Cables rise through the middle of a robot's waist gearbox. This fixed part keeps them apart from the grease and the turning gear. Heights are from its seat.

- Below: a floor with a 64 bore, 20 deep, and four M5 threads, 8.5 deep, on a 76 circle. No grease may pass here.
- Around it, from 13 to 141: a sleeve of 63 bore, turning at about 900 rpm. It must not touch.
- Over the seat, screw heads included, there is 13 of height.
- On top: a lip seal for a 60 shaft, from 142 to 150, which turns with the robot at up to 150°/s.
- Inside: a plastic liner, 54.1 across in its top 20 mm and 53.6 below, held at the top; its 60 lip rests on the upper end.
- Yearly number: 100.

The seal asks for a 60 outside and the liner for a 54 bore, which leaves a 3 mm wall. In C45 steel that wall is stiff, and it gives the seal's lip a harder track than aluminium would. I turn it from thick-walled tube.

It stands 150 high, so the lip runs on the full diameter, clear of the upper chamfer. Inside the turning sleeve it has 1.5 mm clear all round. The liner's top is 0.1 over the bore and holds by that press fit.

At the foot, an 88 flange, 5 thick, takes four M5 screws; with their 5 mm heads it reaches 10 of the 13 available. A pilot, 63.96 across and 16 long, centres the tube in the floor. An O-ring groove, 2.8 wide and 1.6 deep, in that pilot stops grease from creeping down to the cables.

The part in CadQuery (millimetres):

```python
"""Cable tube."""

import cadquery as cq

PLAY = 0.04
CLEAR = {3: 3.4, 4: 4.5, 5: 5.5, 6: 6.6, 8: 9, 10: 11, 12: 13.5}
GROOVE_DEEP = 1.6
GROOVE_WIDE = 2.8
GUIDE_D, GUIDE_BORE, GUIDE_H, GUIDE_PILOT, GUIDE_FLANGE, GUIDE_FLANGE_T, GUIDE_DOWN = 60, 54, 150, 64, 88, 5, 16  # cable tube

GUIDE_GROOVE = (GUIDE_PILOT - 2 * GROOVE_DEEP, -8, -8 + GROOVE_WIDE)

flange = cq.Workplane("XY").circle(GUIDE_FLANGE / 2).extrude(GUIDE_FLANGE_T).edges("%CIRCLE").chamfer(0.5)
pilot = cq.Workplane("XY").circle((GUIDE_PILOT - PLAY) / 2).extrude(-GUIDE_DOWN)

tube = (
    cq.Workplane("XY")
    .circle(GUIDE_D / 2)
    .extrude(GUIDE_H)
    .faces(">Z").edges().chamfer(1)
    .union(flange)
    .union(pilot)
    .faces(">Z").workplane().hole(GUIDE_BORE)
    .faces("<Z").edges().chamfer(1)
    .faces(">Z").edges(cq.selectors.RadiusNthSelector(0)).chamfer(0.5)
)

d, z0, z1 = GUIDE_GROOVE
groove = cq.Workplane("XY", origin=(0, 0, z0)).circle(GUIDE_PILOT / 2).circle(d / 2).extrude(z1 - z0)
holes = cq.Workplane("XY").polarArray(76 / 2, 45, 360, 4).circle(CLEAR[5] / 2).extrude(GUIDE_FLANGE_T)

result = tube.cut(groove).cut(holes)
```
